Rod aerials ride along the arms of a drone. One holder fixes one rod beside its arm.

- The arm is a carbon tube of 25 mm diameter, and the holder is slid on from its end. It must not crush or mark the tube.
- The rod is 150 mm long and 11 mm in diameter, with a soft jacket, and weighs 17 g with its plug. It lies parallel to the tube and is held near its plug end. The plug must stay reachable.
- Further out, the rod passes a motor clamp: a ring of 29 mm diameter round the tube.
- The rod must stay put under vibration, yet pull out by hand for replacement.
- It must be able to sit on either side of an arm.
- 150 a year, used outdoors.

Two round seats side by side, at 150 a year, make a good printed part. PA12 is tough enough to flex as a clamp and softer than the carbon it grips.

The clamp is a 22 mm long sleeve with a 3 mm wall. Its lug has a 1.5 mm slit and holes for two M3 screws, 11 mm apart, with nuts. The long sleeve spreads the grip and keeps the rod parallel. A narrow groove runs round its middle.

The rod's socket is 32 mm long, 21 mm to the side of the tube's axis and 7 mm below it. That puts the rod's surface 16.6 mm from the axis, so it passes the 14.5 mm radius of the motor clamp with 2 mm to spare. Socket and sleeve merge in a neck about 7 mm wide.

The socket's bore is 11.4 mm, with six small ribs that leave 10.4 mm between them. They bite 0.3 mm into the soft jacket, which holds the rod without a screw. Turned end for end, the holder fits the arm's other side.

The part in CadQuery (millimetres):

```python
"""Aerial holder. A grooved sleeve round the tube, which runs along x, and beside it a socket for a rod aerial."""

import cadquery as cq

M3_CLEAR = 3.4
TUBE_D = 25
HOLDER_L = 22
HOLDER_D = 31
HOLDER_GROOVE = 1.2
HOLDER_LUG_W, HOLDER_LUG_TO, HOLDER_SCREW_Z, HOLDER_SCREW_X, HOLDER_SLIT = 10, 24, -19.5, 5.5, 1.5
SOCKET_Y, SOCKET_Z, SOCKET_D, SOCKET_L = 21, -7, 16, 32
SOCKET_BORE, RIBS, RIB_D, RIB_PRESS = 11.4, 6, 1.6, 0.6  # ribs that bite into the soft jacket of the rod
ROD_D = 11
SIDES = (1, -1)

sleeve = cq.Workplane("YZ").circle(HOLDER_D / 2).extrude(HOLDER_L / 2, both=True)
groove = (
    cq.Workplane("YZ")
    .circle(HOLDER_D / 2 + 1)
    .circle(HOLDER_D / 2 - 1)
    .extrude(HOLDER_GROOVE / 2, both=True)
)
lug = cq.Workplane("XY", origin=(0, 0, -HOLDER_LUG_TO / 2)).box(HOLDER_L, HOLDER_LUG_W, HOLDER_LUG_TO)

socket_plane = cq.Workplane("YZ", origin=(0, SOCKET_Y, SOCKET_Z))
socket = socket_plane.circle(SOCKET_D / 2).extrude(SOCKET_L / 2, both=True)
ribs = (
    socket_plane
    .polarArray((ROD_D - RIB_PRESS + RIB_D) / 2, 0, 360, RIBS)
    .circle(RIB_D / 2)
    .extrude(SOCKET_L / 2, both=True)
)
socket_bore = socket_plane.circle(SOCKET_BORE / 2).extrude(SOCKET_L / 2, both=True).cut(ribs)

tube = cq.Workplane("YZ").circle(TUBE_D / 2).extrude(SOCKET_L / 2, both=True)
slit = cq.Workplane("XY", origin=(0, 0, -HOLDER_LUG_TO / 2)).box(SOCKET_L, HOLDER_SLIT, HOLDER_LUG_TO)
screws = (
    cq.Workplane("XZ")
    .pushPoints([(s * HOLDER_SCREW_X, HOLDER_SCREW_Z) for s in SIDES])
    .circle(M3_CLEAR / 2 + 0.1)
    .extrude(HOLDER_LUG_W / 2, both=True)
)

holder = (
    sleeve
    .cut(groove)
    .union(lug)
    .union(socket)
    .cut(tube)
    .cut(slit)
    .cut(socket_bore)
    .cut(screws)
)

result = holder
```
